A drone's rudder is a hollow surface, and this is the right-hand half of its outside, as seen from ahead. From bottom to top it spans 197 mm between two end pieces that plug into it. The section has a round nose of 5.5 mm radius about the hinge line and flat sides, and ends in a rounded edge 3 mm thick. The chord behind the hinge falls from 43 to 30 mm. Inside, an 8 mm carbon tube lies in the nose and a 1.5 mm carbon rod in the trailing edge, both bonded to the two halves. Air loads on the whole rudder stay below 10 N. It stands in full sun, gets knocked in handling, and has to weigh little so far aft. 200 drones are built a year.

Polycarbonate sheet takes knocks that would crack a brittle plastic, and vacuum forming needs only a cheap tool at 200 a year. Splitting the rudder along its middle plane makes each half a shallow tray without undercuts. It is trimmed at the seam and painted.

The trailing edge sets the wall. At 0.7 mm the two halves leave 1.6 mm inside the 3 mm edge, just enough for the 1.5 mm rod. At 0.8 mm the rod would have to move forward, out of the rounded edge. The nose is less critical: its inner radius of 4.8 mm clears the 8 mm tube.

A wall this thin would flex along the seams by itself, but the bonded tube and rod back both of them. The seam edge stands 0.09 mm off the middle plane, half the glue line between the halves.

The model, in CadQuery:

```python
"""Right rudder skin, as seen from ahead.

x runs up the hinge line from the fin's rib under the rudder, 14.09 mm below the skin, and y runs aft. z = 0 is the rudder's middle plane, and the skin lies on its -z side.
"""

import math
import cadquery as cq

FLAP_WALL = 0.7
SEAM = 0.09
FIN_TOP = 503
FIN_RIB_Z = 288.5
EDGE = 1.5
SPAN = FIN_TOP - FIN_RIB_Z
CHORDS = (44, 30)
RADII = (5.5, 5.5)
ROOT_CAP = 14
TIP_CAP = 3.5


def between(a, b, t):
    return a + (b - a) * t


def flap_body(start, end, inset=0):
    """A control surface along its hinge, from start to end as measured from its first rib: a round nose and a wedge."""
    def wire(x):
        t = x / SPAN
        nose, tail, back = between(*RADII, t) - inset, EDGE - inset, between(*CHORDS, t) - EDGE
        sine = (nose - tail) / back
        a, b, c, d = ((y + r * sine, side * r * math.sqrt(1 - sine ** 2)) for y, r, side in ((0, nose, 1), (back, tail, 1), (back, tail, -1), (0, nose, -1)))
        return (
            cq.Workplane("YZ", origin=(x, 0, 0))
            .moveTo(*a)
            .lineTo(*b)
            .threePointArc((back + tail, 0), c)
            .lineTo(*d)
            .threePointArc((-nose, 0), a)
            .wire()
            .val()
        )

    return cq.Workplane(obj=cq.Solid.makeLoft([wire(start), wire(end)], True))


def flap_skin():
    start, end = ROOT_CAP + SEAM, SPAN - TIP_CAP - SEAM
    depth = 2 * max(RADII)
    side = (
        cq.Workplane("XY", origin=(0, 0, -SEAM - depth))
        .box(SPAN, 3 * max(CHORDS), depth, centered=(False, True, False))
    )
    return (
        flap_body(start, end)
        .cut(flap_body(start - 1, end + 1, FLAP_WALL))
        .intersect(side)
    )


result = flap_skin()
```
